Tools bolt to a robot through this plate, which the last gear turns.

- Datum: the end face of the gear's output disc, 120 mm across; z points to the tool, and angles run anticlockwise as seen from the gear.
- The disc has twelve M8 threads, 16 mm deep, on a 102 mm circle, the first at 15°. An 8 mm dowel at radius 45, 0°, stands out 10 mm.
- The tool's face lies at z = 22 and follows ISO 9409-1-125-6-M10: outside 160 mm, pilot bore 80 mm, six M10 on a 125 mm circle from 0°, and a 10 mm dowel hole on that circle at 90°.
- The gear's fixed case begins at z = -7; do not touch it.
- A 6 mm gauge pin enters the rim 10 mm deep at -90°, z = 11.
- Payload 180 kg; peak torque 1,790 N m about z, 2,350 N m across it.
- 100 a year.

Tools are changed often, so the M10 threads must last: C45 steel, turned, drilled on the mill and blackened.

Both faces carry a ring of screws, and they must not collide. The twelve M8 heads sit in counterbores 9 mm deep, below the tool's face. Turned 15° from the M10 holes, they leave about 6 mm of metal between, and 3.5 mm to the pilot bore. The screws clamp 13 mm of steel. They must be of grade 12.9. At about 27 kN each, friction alone carries 12 x 27 kN x 0.12 x 51 mm = 1,980 N m, more than the peak torque; the dowel only fixes the angle. Screws of grade 8.8 reach only about 17 kN, and would slip at 1,250 N m.

The back has a recess, 120 mm across and 4 mm deep, that centres the plate on the disc. Its rim so ends at z = -4, 3 mm short of the fixed case. The M10 threads are 15 mm deep and blind. The pilot is 8 mm deep, and a 30 mm hole runs on through the middle.

CAD program (FreeCAD, mm):

```python
"""Tool flange. Its z runs against the brief's: the disc's end face is z = 0, the tool's face z = -22 and the rim's end z = 4. Angles are the brief's."""

import math
import FreeCAD as App
import Part
from FreeCAD import Vector

PITCH = {3: 0.5, 4: 0.7, 5: 0.8, 6: 1, 8: 1.25, 10: 1.5, 12: 1.75, 16: 2, 20: 2.5}
CLEARANCE = {3: 3.4, 4: 4.5, 5: 5.5, 6: 6.6, 8: 9, 10: 11, 12: 13.5, 16: 17.5, 20: 22}
COUNTERBORE = {3: 6.5, 4: 8, 5: 10, 6: 11, 8: 15, 10: 18, 12: 20, 16: 26, 20: 33}
DRILL_POINT = 140
LEAD_IN = 0.6
DOWEL_D = 8
DOWEL_L = 20
GAUGE_D, GAUGE_DEEP = 6, 10
UP, DOWN = Vector(0, 0, 1), Vector(0, 0, -1)


def polar(r, angle):
    return r * math.cos(math.radians(angle)), r * math.sin(math.radians(angle))


def ring(d, count, first=0):
    return [polar(d / 2, first + 360 * k / count) for k in range(count)]


def blind(mouth, way, d, depth, core_d, spare):
    """A blind hole from its mouth; spare is how far the drill goes past the full diameter."""
    hole = Part.makeCylinder(d / 2, depth, mouth, way)
    if spare:
        hole = hole.fuse(Part.makeCylinder(core_d / 2, spare, mouth + way * depth, way))
    point = core_d / 2 / math.tan(math.radians(DRILL_POINT / 2))
    return hole.fuse(Part.makeCone(core_d / 2, 0, point, mouth + way * (depth + spare), way))


def tapped(mouth, way, m, depth):
    return blind(mouth, way, m, depth, round(m - PITCH[m] + 0.01, 1), math.ceil(3 * PITCH[m]))


def clear(mouth, way, m, depth, sink):
    hole = Part.makeCylinder(CLEARANCE[m] / 2, depth, mouth, way)
    return hole.fuse(Part.makeCylinder(COUNTERBORE[m] / 2, sink, mouth, way))


def reamed(mouth, way, d, depth, spare=1):
    return blind(mouth, way, d, depth, d - 0.2, spare)


PILOT = 4
# A6 reducer
CARRIER_D, CARRIER_SCREW, CARRIER_SPOTS, CARRIER_DOWEL = 120, 8, ring(102, 12, 15), (45, 0)
TOOL_FLANGE_D, TOOL_FLANGE_T, TOOL_PILOT, TOOL_CIRCLE, TOOL_DOWEL = 160, 22, (80, 8), 125, 10  # ISO 9409-1-125-6-M10
BORE_D = 30

tool_face = Vector(0, 0, -TOOL_FLANGE_T)
flange = Part.makeCylinder(TOOL_FLANGE_D / 2, TOOL_FLANGE_T + PILOT, tool_face)
flange = flange.cut(Part.makeCylinder(BORE_D / 2, TOOL_FLANGE_T + PILOT, tool_face))
flange = flange.cut(Part.makeCylinder(TOOL_PILOT[0] / 2, TOOL_PILOT[1], tool_face))
flange = flange.cut(Part.makeCylinder(CARRIER_D / 2, PILOT))

# a lead-in on each outside corner
lead_ins = [(TOOL_FLANGE_D / 2, -TOOL_FLANGE_T), (TOOL_FLANGE_D / 2, PILOT),
            (TOOL_PILOT[0] / 2, -TOOL_FLANGE_T),
            (BORE_D / 2, TOOL_PILOT[1] - TOOL_FLANGE_T), (BORE_D / 2, 0),
            (CARRIER_D / 2, PILOT)]
corners = [e for e in flange.Edges if isinstance(e.Curve, Part.Circle)
           and any(abs(e.Curve.Radius - r) < 1e-4 and abs(e.Curve.Center.z - z) < 1e-4 for r, z in lead_ins)]
flange = flange.makeChamfer(LEAD_IN, corners)

holes = [clear(Vector(x, y, -TOOL_FLANGE_T), UP, CARRIER_SCREW, TOOL_FLANGE_T, 9) for x, y in CARRIER_SPOTS]
holes += [tapped(Vector(x, y, -TOOL_FLANGE_T), UP, 10, 15) for x, y in ring(TOOL_CIRCLE, 6)]
holes.append(reamed(Vector(0, TOOL_CIRCLE / 2, -TOOL_FLANGE_T), UP, TOOL_DOWEL, DOWEL_L / 2 + 1))
holes.append(reamed(Vector(*CARRIER_DOWEL, 0), DOWN, DOWEL_D, DOWEL_L / 2 + 1, spare=0))
holes.append(reamed(Vector(0, -TOOL_FLANGE_D / 2, -TOOL_FLANGE_T / 2), Vector(0, 1, 0), GAUGE_D, GAUGE_DEEP, spare=0))

result = flange.cut(holes).removeSplitter()
Part.show(result)
```
